Please design the driven pulley for the base axis of a robot arm. It sits on the hollow input shaft of a strain wave gear.

Take the gear's fixed face as z = 0. The shaft is 45 mm in diameter, with a 36 mm bore, and ends at z = 11. Its end has four M3 threads, 6 mm deep, evenly spaced on a 40.5 mm circle. A tube of 34 mm diameter comes up through the shaft and turns slowly with the arm; the pulley must not touch it.

The belt is HTD 5M, 9 mm wide, with its middle at z = 21. The motor's pulley has 32 teeth and a rim on each side, which keeps the belt on, and the drive is one to one. The belt is slipped on from the free end.

The pulley runs at up to 4,750 rpm and passes 5.8 N m at peak. Volume: 1,500 a year.

One to one with the motor means 32 teeth, which gives 49.8 mm over the tips. I turn the pulley from 6061-T6, which is light at 4,750 rpm, and mill the grooves.

The belt's middle lies 10 mm beyond the shaft's end, so the pulley is a cup. Its 60 mm hub surrounds the shaft from z = 1 to 11 and centres on it, and an inner step rests on the shaft's end. Above the step the bore is 35 mm, which leaves 0.5 mm around the tube.

The hub ends at z = 15.5 and its shoulder guides the belt on the gear's side. The teeth are 11 mm wide for the 9 mm belt. The other end is open, with a 1 mm chamfer, so the belt slips on.

Four long M3 screws run through the toothed part. I set each hole under a tooth, where 2.9 mm of metal remains straight outside it and 1.3 mm toward the groove on either side. Under a groove it would be 0.8 mm.

The model, in CadQuery:

```python
"""Gear pulley 32."""

import math
import cadquery as cq

SHAFT, BORE, STICKOUT = 45, 36, 11
PITCH, TEETH, LINE_DEPTH, GROOVE_R, GROOVE_DEPTH, TIP_ROUND = 5, 32, 0.57, 1.56, 2.16, 0.5
FLANK_ANGLE = 7  # of an HTD groove, ISO 13050 type H
TOOTH_W = 11
BELT_Z = 21  # the belt's middle above the circular spline
PULLEY_HUB = (60, 15.5)  # diameter, top
CLEARANCE = 3.4

tip = round(PITCH * TEETH / (2 * math.pi) - LINE_DEPTH, 2)
teeth_start = BELT_Z - TOOTH_W / 2


def gear_pulley_profile():
    """Its end has a lead-in for the belt."""
    (hub, shoulder), lead = PULLEY_HUB, PITCH / 5
    start, end, r, bore = 1, BELT_Z + TOOTH_W / 2, SHAFT / 2, BORE / 2 - 0.5
    return [(r + 0.4, start), (hub / 2, start), (hub / 2, shoulder), (tip, shoulder), (tip, end - lead), (tip - lead, end), (bore, end), (bore, STICKOUT), (r, STICKOUT), (r, start + 0.4)]


def groove_side():
    """Half an HTD groove: the middle of its round bottom, both ends of its flank, and the middle and end of its rounded tip."""
    a = math.radians(FLANK_ANGLE)
    along, across = cq.Vector(math.cos(a), math.sin(a), 0), cq.Vector(-math.sin(a), math.cos(a), 0)
    centre = cq.Vector(tip - GROOVE_DEPTH + GROOVE_R, 0, 0)
    beside = centre + across * (GROOVE_R + TIP_ROUND)
    flank = along * (math.sqrt((tip - TIP_ROUND) ** 2 - beside.dot(across) ** 2) - beside.dot(along))
    foot = centre + across * GROOVE_R
    tip_centre = beside + flank
    outward = tip_centre.normalized()
    rounding = tip_centre + (outward - across).normalized() * TIP_ROUND
    return centre - cq.Vector(GROOVE_R, 0, 0), foot, foot + flank, rounding, outward * tip


def tooth_gaps():
    """All that lies outside a pulley's teeth, from their start up."""
    bottom, foot, head, rounding, crest = groove_side()

    def place(p, k, side=1):
        a = 2 * math.pi * k / TEETH
        x, y = p.x, side * p.y
        return (x * math.cos(a) - y * math.sin(a), x * math.sin(a) + y * math.cos(a))

    gaps = (
        cq.Workplane("XY", origin=(0, 0, teeth_start))
        .circle(tip + 5)
        .moveTo(*place(crest, 0, -1))
    )
    for k in range(TEETH):
        gaps = (
            gaps.threePointArc(place(rounding, k, -1), place(head, k, -1))
            .lineTo(*place(foot, k, -1))
            .threePointArc(place(bottom, k), place(foot, k))
            .lineTo(*place(head, k))
            .threePointArc(place(rounding, k), place(crest, k))
            .threePointArc(place(cq.Vector(tip, 0, 0), k + 0.5), place(crest, k + 1, -1))
        )
    return gaps.close().extrude(20)


# four screws into the end of the hollow shaft, each under a tooth of the pulley
screw_holes = (
    cq.Workplane("XY", origin=(0, 0, STICKOUT - 0.2))
    .polarArray((SHAFT + BORE) / 4, 180 / TEETH, 360, 4)
    .circle(CLEARANCE / 2)
    .extrude(TOOTH_W + teeth_start - STICKOUT + 0.8)
)

result = (
    cq.Workplane("XZ")
    .polyline(gear_pulley_profile())
    .close()
    .revolve(360, (0, 0, 0), (0, 1, 0))
    .cut(tooth_gaps())
    .cut(screw_holes)
)
```
